The face of a toy transmitter carries the controls and takes the thumbs' force. Datum: back face of the closed case, midway between the sticks; z toward the face.

- Rear half: seam at z 14.5 on an outline about 104 x 72 mm, with a lip 1.4 mm high set 1.3 mm inside it. Four 2.2 mm screws enter 4.9 mm past the seam at (±25, 20) and (±41, -30).
- Circuit board, z 16.6 to 18.2, hung by 2.2 mm screws at (±15, 13) and (±30, -19.5).
- Two sticks pivoting at (±28.5, 0, 23.7), with a ball skirt of 11.8 mm radius and a neck of 4.6 mm radius. The case stops the neck at 25 degrees and takes 43 N there.
- Eight 5.6 mm buttons at (±7.8, 4), (±7.8, -5.2), (±12.2, -13.4), (±19.6, -20), with 7 mm flanges, tops at z 25.5.
- Slider knob 6.2 x 4.2 mm at (0, -21), moving ±1 mm.
- 3 mm lamp at (0, -8).
- 100 N from a palm. 300,000 a year.

ABS, injection moulded, suits a visible shell with many openings. All of them face along z, so the mould has two plates and no slides. The wall is 1.6 mm, 1.0 mm where the face steps down at the far side, and 2.3 mm at the rim, where half the thickness remains outside the rebate for the rear lip.

The stick windows are 19 mm squares with 6.5 mm corners. They sit in mounds that rise to z 33.1, because there, 9.4 mm above the pivot, the edge meets the neck at 25 degrees. The 11.8 mm skirt is wider than the window's corner reach of 10.7 mm, so the stick cap cannot come out.

The face's underside lies at z 25.9, which gives the button flanges 0.4 mm of float. The 6.1 mm button holes are smaller than those flanges and trap them. The slider's opening is 8.7 x 4.7 mm, knob plus travel plus play.

Bosses of 4.8 mm with pilots of about 1.7 mm end at the seam for the case screws and at z 18.2 for the board.

The model, in CadQuery:

```python
"""Front shell."""

import math
import cadquery as cq

DRAFT = 0.7
TX_WALL, TX_RIM_WALL, SEAM_Z, FACE_Z, LIP_RISE, LIP_PLAY = 1.6, 2.3, 14.5, 27.5, 1.4, 0.15  # wall thickness of face and rim, z of seam and face, height and play of the rear lip
OUTLINE = [  # right half: x and y of the rim, then how far the face and the back lie inside it
    (0, 28.4, 3.5, 5), (7, 27.9, 3.5, 5), (13.3, 26.3, 2.6, 3.4), (18.5, 27.1, 3.2, 4), (24, 27.7, 3.6, 4), (30, 26.8, 3.8, 4.5),
    (36, 22.8, 4.4, 5), (40, 15.8, 5.5, 6.5), (44, 7.4, 6.5, 7.5), (47.6, -1.2, 7.5, 8), (50.6, -10.5, 9, 8), (52, -22, 9.5, 7),
    (51.2, -32, 8.2, 5.5), (47.6, -40.5, 6.8, 4.5), (41.3, -43.9, 6.6, 4.5), (34.5, -41.4, 6, 4.5), (28.5, -36.2, 5.5, 4.5),
    (22.5, -32.6, 4.8, 4.5), (12, -31.7, 4.4, 4.5), (0, -31.6, 4.4, 4.5)]
STICK_X = 28.5
WINDOW = 19
WINDOW_R = 6.5
MOUND = [(15.8, 27.3), (13.4, 30.5), (10, 33.1)]  # radius and z: foot, belly, top
MOUND_INSIDE = [(14.2, 26.6), (12.1, 29.5), (9, 31.9)]
BUTTONS = [(7.8, 4), (7.8, -5.2), (12.2, -13.4), (19.6, -20)]  # right half
BUTTON_D = 5.6
KEY_PLAY = 0.25
LAMP_Y, LAMP_D = -8, 3
SLIDER_Y = -21
KNOB_W = 6.2
KNOB_H = 4.2
LENS_HALF, LENS_TOP, LENS_BOTTOM, LENS_H, WELL = 17.4, -13.8, -26.5, 0.6, (18, 6.2)
BROW = [(27, 29), (17, 21.3), (10, 14.3), (5.4, 9.4), (0, 7.8)]  # the V-shaped step
BROW_DEPTH, EMBLEM_Y, EMBLEM_D, EMBLEM_BORE = 0.6, 15.7, 11, 8.8
GRIP_SEAM = [(53, -11.5), (46.5, -15.5), (43.5, -22)]
SHELL_SCREWS, BOARD_SCREWS = [(25, 20), (41, -30)], [(15, 13), (30, -19.5)]  # right half
BOSS_D = 4.8
TX_PILOT_D = 1.7
TX_BOARD_Z, TX_BOARD_T = 16.6, 1.6
TX_BOARD_TOP = TX_BOARD_Z + TX_BOARD_T
SLIDE_TRAVEL = 2


def tan(degrees):
    return math.tan(math.radians(degrees))


def both_sides(points):
    return [(side * x, y) for side in (-1, 1) for x, y in points]


def level(z):
    return cq.Workplane("XY", origin=(0, 0, z))


def shell_outline(z, inset, share=0.0):
    """The rim at height z, drawn in by inset, and by a share of the way to the face."""
    rows = OUTLINE + [(-x, *rest) for x, *rest in OUTLINE[-2:0:-1]]
    points = []
    for k, row in enumerate(rows):
        before, after = rows[k - 1], rows[(k + 1) % len(rows)]
        inward = cq.Vector(after[1] - before[1], before[0] - after[0], 0).normalized()
        points.append(cq.Vector(row[0], row[1], z) + inward * (inset + share * (row[2] - inset)))
    edge = cq.Edge.makeSpline(points, periodic=True, parameters=list(range(len(points) + 1)))
    return cq.Wire.assembleEdges([edge])


def pillow(wall=0.0, rim_wall=0.0):
    """The front half of the case as one solid, or the room inside it. It reaches past the seam."""
    depth = FACE_Z - SEAM_Z - wall
    start = -LIP_RISE - (1 if wall else 0)
    rows = [(start, start / depth * 0.09)] + [(depth * rise, share) for rise, share in ((0.17, 0.02), (0.42, 0.075), (0.66, 0.2), (0.84, 0.41), (0.955, 0.69), (1, 1))]
    solid = cq.Solid.makeLoft([shell_outline(SEAM_Z + height, rim_wall, share) for height, share in rows])
    return cq.Workplane(obj=solid)


def mounds(points, z0):
    """The hills round both sticks."""
    foot, belly, top = points
    hill = (
        cq.Workplane("XZ")
        .moveTo(*foot)
        .threePointArc(belly, top)
        .lineTo(0, top[1])
        .lineTo(0, z0)
        .lineTo(foot[0] + (foot[1] - z0) * tan(1.5), z0)
        .close()
        .revolve(360, (0, 0, 0), (0, 1, 0))
    )
    return hill.translate((STICK_X, 0, 0)).union(hill.translate((-STICK_X, 0, 0)))


ceiling = FACE_Z - TX_WALL

# a seam across each grip
grooves = (
    level(SEAM_Z + 2.5)
    .moveTo(*GRIP_SEAM[0])
    .threePointArc(*GRIP_SEAM[1:])
    .offset2D(0.6 / 2)
    .extrude(FACE_Z - SEAM_Z)
    .mirror("YZ", union=True)
    .cut(pillow(0.3, 0.3))
)
shell = pillow().union(mounds(MOUND, SEAM_Z + 1)).cut(grooves)

# the V-shaped step, with a sloping edge
steps = []
for z, back in ((FACE_Z - BROW_DEPTH, 0.6), (FACE_Z + BROW_DEPTH, -1.8)):
    points = [(x, y + back) for x, y in BROW] + [(-x, y + back) for x, y in BROW[-2::-1]]
    steps.append(level(z).spline(points).close().val())
shell = shell.cut(cq.Workplane(obj=cq.Solid.makeLoft(steps)))

emblem_at = cq.Vector(0, EMBLEM_Y, FACE_Z - BROW_DEPTH)
emblem = cq.Solid.makeCone(EMBLEM_D / 2, EMBLEM_D / 2 - 0.4, BROW_DEPTH, emblem_at)
emblem_bore = cq.Solid.makeCone(EMBLEM_BORE / 2 - 0.4, EMBLEM_BORE / 2, BROW_DEPTH, emblem_at)
shell = shell.union(cq.Workplane(obj=emblem)).cut(cq.Workplane(obj=emblem_bore))

# raised field round the slider
fields = []
for z, less in ((FACE_Z - 0.3, 0), (FACE_Z + LENS_H, 0.9)):
    half, top, bottom, tip = LENS_HALF - 1.8 * less, LENS_TOP - less, LENS_BOTTOM + less, LENS_BOTTOM + 2.5
    fields.append(
        level(z)
        .spline([(-half, tip), (-half / 2, top - 2.4), (0, top), (half / 2, top - 2.4), (half, tip)])
        .spline([(half, tip), (half - 4, bottom + 0.4), (0, bottom), (4 - half, bottom + 0.4), (-half, tip)])
        .close()
        .val()
    )
shell = shell.union(cq.Workplane(obj=cq.Solid.makeLoft(fields)))
shell = shell.cut(level(FACE_Z).center(0, SLIDER_Y).slot2D(*WELL).extrude(LENS_H, taper=-30))

# the room inside, open at the seam
room = pillow(TX_WALL, TX_RIM_WALL).union(mounds(MOUND_INSIDE, SEAM_Z))
shell = shell.cut(room).cut(level(SEAM_Z).rect(120, 100).extrude(-5))

# rebate for the lip
rebate = cq.Solid.extrudeLinear(
    shell_outline(SEAM_Z, TX_RIM_WALL / 2), [], cq.Vector(0, 0, LIP_RISE + 2 * LIP_PLAY)
)
shell = shell.cut(cq.Workplane(obj=rebate))

# screw bosses
for places, z in ((SHELL_SCREWS, SEAM_Z), (BOARD_SCREWS, TX_BOARD_TOP)):
    boss = cq.Solid.makeCone(BOSS_D / 2, BOSS_D / 2 + (ceiling - z) * tan(DRAFT), ceiling + 0.4 - z)
    pilot = cq.Solid.makeCone(TX_PILOT_D / 2 + 0.04, TX_PILOT_D / 2 - 0.1, ceiling - z - 0.3)
    spots = level(z).pushPoints(both_sides(places))
    shell = shell.union(spots.eachpoint(lambda loc: boss.moved(loc)))
    shell = shell.cut(spots.eachpoint(lambda loc: pilot.moved(loc)))

# openings for buttons, lamp and slider
openings = (
    level(ceiling - 1)
    .pushPoints(both_sides(BUTTONS))
    .circle(BUTTON_D / 2 + KEY_PLAY)
    .pushPoints([(0, LAMP_Y)])
    .circle(LAMP_D / 2 + KEY_PLAY)
    .pushPoints([(0, SLIDER_Y)])
    .rect(KNOB_W + SLIDE_TRAVEL + 2 * KEY_PLAY, KNOB_H + 2 * KEY_PLAY)
    .extrude(TX_WALL + 2)
)
shell = shell.cut(openings)

# stick windows
windows = (
    level(FACE_Z)
    .pushPoints([(-STICK_X, 0), (STICK_X, 0)])
    .rect(WINDOW, WINDOW)
    .extrude(10)
    .edges("|Z")
    .fillet(WINDOW_R)
)
shell = shell.cut(windows)

result = shell
```
